All plugs of a palletizing robot enter through one plate at the rear of its base. The plate closes an opening 300 mm wide and 110 mm high over a foam gasket 5 mm thick, to be squeezed to 3.5 mm. From the opening's centre, M6 threads lie at 0, ±83 and ±166 mm across, 70 mm above and below, with two more at ±166 mm on the centre line. It carries a power socket with a 113 × 43 mm body, an 82 × 35 mm cut-out and M4 screws at 103 × 32 mm; an M25 signal socket with a 30 mm nut; and an M20 customer socket and M20 air fitting with 24 mm nuts. Crews plug and unplug by hand, the area is hosed nightly, and 400 plates are needed a year.

Everything here is flat, so one laser cut from 3 mm DC01 sheet gives the outline and every opening. The plate measures 360 × 170 mm, which leaves a 30 mm border over the gasket at all four sides. Twelve screws, at most 83 mm apart, squeeze the foam without a heavier sheet.

I set the sockets in one row: air at −110 mm, power at −20, signal at 65 and customer at 115. The tightest gap, between the power socket's body and the corner of the signal nut, is 11 mm. All of them stay within the 300 mm opening, so their nuts are free behind.

The holes for the three round sockets are 0.4 mm over thread size. The power socket's M4 screws go into threads in the plate itself, four turns deep, so nobody holds nuts behind it. Zinc plating protects the cut edges from the wash water.

The part in FreeCAD (millimetres):

```python
"""Connector plate."""

import FreeCAD as App
import Part
from FreeCAD import Vector


def grid(xs, ys):
    return [(x, y) for y in ys for x in xs]


def oblong(x0, y0, x1, y1, radius):
    """A block of the plate's thickness with rounded upright edges."""
    block = Part.makeBox(x1 - x0, y1 - y0, PLATE_THICK, Vector(x0, y0, 0))
    upright = [e for e in block.Edges if e.BoundBox.ZLength > PLATE_THICK / 2]
    return block.makeFillet(radius, upright)


CLEAR = {4: 4.5, 5: 5.5, 6: 6.6, 8: 9, 10: 11, 12: 13.5, 16: 17.5, 20: 21, 24: 25}
CONNECTOR_PLATE = (-180, -85, 180, 85, 10)
PLATE_THICK = 3
TAIL_TAPS = [*grid((-166, -83, 0, 83, 166), (-70, 70)), (-166, 0), (166, 0)]
SOCKET_XS = {"signal": 65, "customer": 115, "air": -110}
SOCKETS = {"signal": (25, 30), "customer": (20, 24), "air": (20, 24)}  # thread, across flats
POWER_AT = (-20, 0)
POWER_CUTOUT = (82, 35)
POWER_TAPS = grid((-51.5, 51.5), (-16, 16))


def drill(points, diameter):
    """Round cutters through the plate."""
    return [Part.makeCylinder(diameter / 2, PLATE_THICK + 2, Vector(x, y, -1)) for x, y in points]


cuts = drill(TAIL_TAPS, CLEAR[6])
for name, x in SOCKET_XS.items():
    cuts += drill([(x, 0)], SOCKETS[name][0] + 0.4)

px, py = POWER_AT
length, width = POWER_CUTOUT
cuts.append(oblong(px - length / 2, py - width / 2, px + length / 2, py + width / 2, 2))
cuts += drill([(px + x, py + y) for x, y in POWER_TAPS], 4)

result = oblong(*CONNECTOR_PLATE).cut(cuts)
Part.show(result)
```
